- Keeps hands off live 230 V terminals in a cabinet's electrics bay while the front cover is open for service.
- Datum: the bay's rear wall, the roof's underside, and a centre line between two M4 nuts in the roof. The nuts are 100 mm from the wall and 60 mm apart.
- Mains inlet: hangs from the roof, from 34 mm left to 14 mm right of centre, 49 to 77 mm from the wall; body 28.5 mm deep, terminals below.
- Power supply: stands on the wall, 30 mm thick, from 52.5 mm right of centre and 14 to 129 mm below the roof. Its mounting flange, 1.5 mm thick on the wall, starts 37.5 mm right of centre. Its mains terminals, at its left end, are centred about 36 mm below the roof. Its 24 V terminals, about 105 mm below, stay accessible.
- Two earth studs on the wall, 40 and 42 mm left of centre, 61.5 and 29.5 mm below the roof: to be covered.
- Free space: 58 mm left of centre, 120 mm from the wall, but 115 mm right under the roof, whose front lip hangs 14.5 mm down.
- 300 a year.

Wall, roof and supply already close part of the space, so the guard needs only a front, a floor and two sides. All are folded from one 1.5 mm sheet of DC01 steel, laser-cut and zinc-plated, with no weld. A 20 mm flange at the top takes the two screws.

The front stands 88 mm from the wall, about 10 mm clear of the inlet's body. The floor lies 78.5 mm below the roof, between the supply's mains and 24 V terminals. At 104 mm wide, the guard takes in both earth studs.

The left side and the floor end 2.5 mm from the wall. The right side is 29 mm shorter, so that the wires pass behind it to the supply's terminals.

That alone would leave an opening above the supply, about 31 x 14 mm next to the wall. The 12 mm test finger would pass it, and the live terminals lie just inside. So the right side has a tongue at its top edge, 29 mm long toward the wall and 7 mm high. That leaves gaps of at most 4 mm, to be checked with the test finger.

The guard is bare metal beside live wires, so it must be earthed. A painted roof and screws set in thread sealant would not make that sure. So the roof's designer is asked to keep a patch of the underside free of paint, 24 mm from back to front and 104 mm across, centred between the two nuts. The whole flange then bears on bare steel. The resistance from guard to earth stud must be measured, at most 0.1 ohm.

The model, in OpenSCAD:

```openscad
// Mains guard, in the cabinet's coordinates: x runs forward, with the bay's rear wall at 427;
// y runs to the right from the centre line; z runs up, with the roof's underside at 1323.5.

$fn = 96;

TOP = 1325;
SHEET = 1.5;
STIFF = 2;
BAY_X = 425;
// guard over the mains terminals
MAINS_X = 515;
MAINS_W = 104;
MAINS_FLOOR = 1245;
BOTH = [-1, 1];
CLEAR_4 = 4.5;  // clearance hole for M4
MAINS_SCREWS = [for (k = BOTH) [MAINS_X + 12, 30 * k, TOP - 2 * SHEET]];

x = MAINS_X;
y = MAINS_W / 2;
back = BAY_X + STIFF + 2.5;
top = TOP - 2 * SHEET;
low = MAINS_FLOOR + 2 * SHEET;
high = top - SHEET;

// Unit normal to the left of the line from a to b.
function left(a, b) = [a.y - b.y, b.x - a.x] / norm(b - a);

// Points on the face around the corner p, each with its normal into the metal.
function bend(a, p, b, t) =
    let (
        m = left(a, p),
        n = left(p, b),
        turn = cross(m, n) > 0 ? 1 : -1,
        r = turn > 0 ? 2 * t : t,
        centre = p + turn * r * (m + n) / (1 + m * n),
        start = atan2(m.y, m.x),
        sweep = turn * acos(m * n),
        steps = $fn / 4
    )
    [for (i = [0 : steps])
        let (angle = start + sweep * i / steps, u = [cos(angle), sin(angle)])
        [centre - turn * r * u, u]];

// Sheet that is bent along a path, to an inside radius of one thickness. The metal lies left of the path.
module strip(path, width, t = SHEET) {
    last = len(path) - 1;
    face = [
        [path[0], left(path[0], path[1])],
        for (i = [1 : last - 1]) each bend(path[i - 1], path[i], path[i + 1], t),
        [path[last], left(path[last - 1], path[last])]
    ];
    linear_extrude(width, center = true)
        polygon([
            for (q = face) q[0],
            for (i = [len(face) - 1 : -1 : 0]) face[i][0] + t * face[i][1]
        ]);
}

module pierce(places, d, depth = 8) {
    for (place = places)
        translate(place)
            cylinder(d = d, h = 2 * depth, center = true);
}

difference() {
    union() {
        rotate([90, 0, 0])
            strip([[back, MAINS_FLOOR], [x, MAINS_FLOOR], [x, top], [x + 20, top]], MAINS_W - 4 * SHEET);
        translate([0, 0, (low + high) / 2])
            strip([[back, -y], [x, -y], [x, y], [back + 29, y]], high - low);
        // tongue that keeps fingers out above the power supply; it reaches 1 mm into the right side
        translate([back, y - SHEET, high - 7])
            cube([29 + 1, SHEET, 7]);
    }
    pierce(MAINS_SCREWS, CLEAR_4);
}
```
